This lid closes a toy drone's slide-in battery, 100,000 a year. Datum: craft centre, tail +y, ground z 0, mm.

- Case: 33.4 wide, y −3 to 75, corner radii 3 in front and 6 behind, 1 mm walls, rim at z 22.4.
- Screws, 1.4 × 6, come from below at x ±12, y 9.1 and 66, seated at z 14.9. The rear supports end at z 15.9.
- The front pair passes the charge board, top z 16.7, which must be held down.
- Cell: top z 21.7.
- Front wall notches open to the rim: 8.2 wide at x 9.5 (socket top z 19.7), 8.2 wide at x 0 (socket top z 20.9).
- Charge lights: x −2.6, y 8.8.
- The latch tongue, rooted at y 51, top z 13.3, must not bend past 6.5°.
- The craft's bay roof is at z 23.45 as far as y 68. Fingers pull the battery out by its tail.

With only 1.05 mm between rim and bay roof, the lid is a 0.9 mm plate, which leaves 0.15 mm to slide. The cell stays 0.7 mm below it.

Nearly everything else hangs from its underside, so one ABS moulding does several jobs. Four bosses take the screws. The front two end at z 16.7 and clamp the charge board; the rear two end at 15.9 on the case's supports. Two tabs fill the notches above the sockets, 0.1 to 0.15 mm clear of them.

A rib 8 mm wide near the tail ends at about z 15.6. The tongue meets it at 6.5°, before a strong thumb can overbend it.

A 1.2 mm lip round the tail end locates the lid inside the case. A 2 mm hole shows the charge lights. Three low grip ribs stand behind y 69, where no roof is above them.

CAD program (FreeCAD, mm):

```python
"""Battery lid."""

import math
import FreeCAD as App
import Part
from FreeCAD import Vector

WALL, SKIN = 1.0, 0.9  # the case's wall, in which the tabs stand; the lid's plate, lip and tongue stop
FINE_DRAFT = 0.8  # ribs, bosses and bores
PLAY = 0.1
SMALL_PILOT = 1.1
SMALL_BOSS = 3.2
PACK_X = 16.7
PACK_FRONT = -3
PACK_REAR = 75
PACK_BOTTOM = 11.9
PACK_H = 11.4
PACK_WALL = 1
PACK_RIM = PACK_BOTTOM + PACK_H - SKIN
CELL_Y = 35
LATCH_ROOT = 51
LATCH_TIP = 72.5
LATCH_W = 16
LATCH_T = 1.4
LATCH_LIFT = 6.5
CHARGER_L = 13
CHARGER_T = 0.8
CHARGER_Z = 15.9
USB_X = 9.5
CHARGER_Y = PACK_FRONT + PACK_WALL + 0.3 + CHARGER_L / 2
CHARGER_HOLES, CHARGE_LIGHT, CHARGE_LIGHT_D = [(12, 4.3), (-12, 4.3)], (-2.6, 4), 2  # on the charge board
PACK_SCREWS = [(x, at) for x, y in CHARGER_HOLES for at in (CHARGER_Y + y, 66)]
PLUG_W = 8
PLUG_H = 4.2
PLUG_Z = CHARGER_Z + CHARGER_T


def rise(angle):
    return math.tan(math.radians(angle))


def cone(at, d, start, other, end):
    """A cone at the point at, d across at its start and other at its end."""
    return Part.makeCone(d / 2, other / 2, abs(end - start), Vector(*at, start), Vector(0, 0, end - start))


def post(at, d, root, tip):
    """A drafted boss or bore at the point at, d across at its tip and wider toward its root."""
    return cone(at, d + 2 * abs(tip - root) * rise(FINE_DRAFT), root, d, tip)


def pin(at, d, start, end):
    """A straight pin or hole at the point at."""
    return Part.makeCylinder(d / 2, abs(end - start), Vector(*at, start), Vector(0, 0, end - start))


def pilot(at, d, mouth, floor):
    """A drafted hole for a thread-forming screw at the point at, d across 2.5 under its mouth."""
    return post(at, d - 2 * (abs(floor - mouth) - 2.5) * rise(FINE_DRAFT), mouth, floor)


def rib(at, x, y, root, tip):
    """A drafted rib or slot at the point at, x by y at its tip and thicker toward its root."""
    more = 2 * abs(tip - root) * rise(FINE_DRAFT)
    ends = []
    for z, m in ((root, more), (tip, 0)):
        dx, dy = (x + m) / 2, (y + m) / 2
        corners = [(-dx, -dy), (dx, -dy), (dx, dy), (-dx, dy), (-dx, -dy)]
        ends.append(Part.makePolygon([Vector(at[0] + px, at[1] + py, z) for px, py in corners]))
    return Part.makeLoft(ends, True, True)


def pack_outline(inset):
    """The pack's outline as a face at the rim."""
    x, front, rear = PACK_X - inset, PACK_FRONT + inset, PACK_REAR - inset
    r_rear, r_front = 6 - inset, 3 - inset
    corners = [
        (x - r_front, front + r_front, r_front, 270),
        (x - r_rear, rear - r_rear, r_rear, 0),
        (-x + r_rear, rear - r_rear, r_rear, 90),
        (-x + r_front, front + r_front, r_front, 180),
    ]
    arcs = [Part.makeCircle(r, Vector(cx, cy, PACK_RIM), Vector(0, 0, 1), a, a + 90) for cx, cy, r, a in corners]
    edges = []
    for arc, following in zip(arcs, arcs[1:] + arcs[:1]):
        start = arc.valueAt(arc.LastParameter)
        end = following.valueAt(following.FirstParameter)
        edges += [arc, Part.LineSegment(start, end).toShape()]
    return Part.Face(Part.Wire(edges))


def make_battery_lid():
    top = PACK_RIM + SKIN
    lid = pack_outline(0).extrude(Vector(0, 0, SKIN))
    lid = lid.makeChamfer(0.4, [e for e in lid.Edges if e.CenterOfMass.z > top - 0.01])

    # lip that locates it in the tub
    down = Vector(0, 0, -1.2)
    lip = pack_outline(PACK_WALL + PLAY).extrude(down)
    lip = lip.cut(pack_outline(PACK_WALL + PLAY + SKIN).extrude(down))
    lip = lip.common(Part.makeBox(2 * PACK_X, PACK_REAR, 1.2, Vector(-PACK_X, PACK_SCREWS[1][1] + 2.5, PACK_RIM - 1.2)))

    added, holes = [lip], []
    for x, y in PACK_SCREWS:  # the front bosses hold the charge board down
        foot = PLUG_Z if y < CELL_Y else CHARGER_Z
        added.append(post((x, y), SMALL_BOSS, PACK_RIM, foot))
        holes.append(pilot((x, y), SMALL_PILOT, foot, PACK_RIM))

    # tabs that close the notches over the sockets
    tab_y = PACK_FRONT + WALL / 2 + 0.05
    added.append(rib((USB_X, tab_y), 7.9, 0.9, PACK_RIM, PLUG_Z + 3.1))
    added.append(rib((0, tab_y), PLUG_W - 0.1, 0.9, PACK_RIM, PLUG_Z + PLUG_H + 0.15))

    # shows the charge lights
    holes.append(pin((CHARGE_LIGHT[0], CHARGER_Y + CHARGE_LIGHT[1]), CHARGE_LIGHT_D, PACK_RIM, top))

    # stops the tongue before it is overbent
    stop = PACK_BOTTOM + LATCH_T + (LATCH_TIP - 1.5 - LATCH_ROOT) * rise(LATCH_LIFT) + 0.02
    added.append(rib((0, LATCH_TIP - 2), LATCH_W / 2, SKIN, PACK_RIM, stop))

    for k in range(3):  # grip
        added.append(Part.makeBox(16, 0.9, 0.5, Vector(-8, PACK_REAR - 1.6 - 1.8 * k - 0.45, top)))

    return lid.multiFuse(added).removeSplitter().cut(holes).removeSplitter()


result = make_battery_lid()
Part.show(result)
```
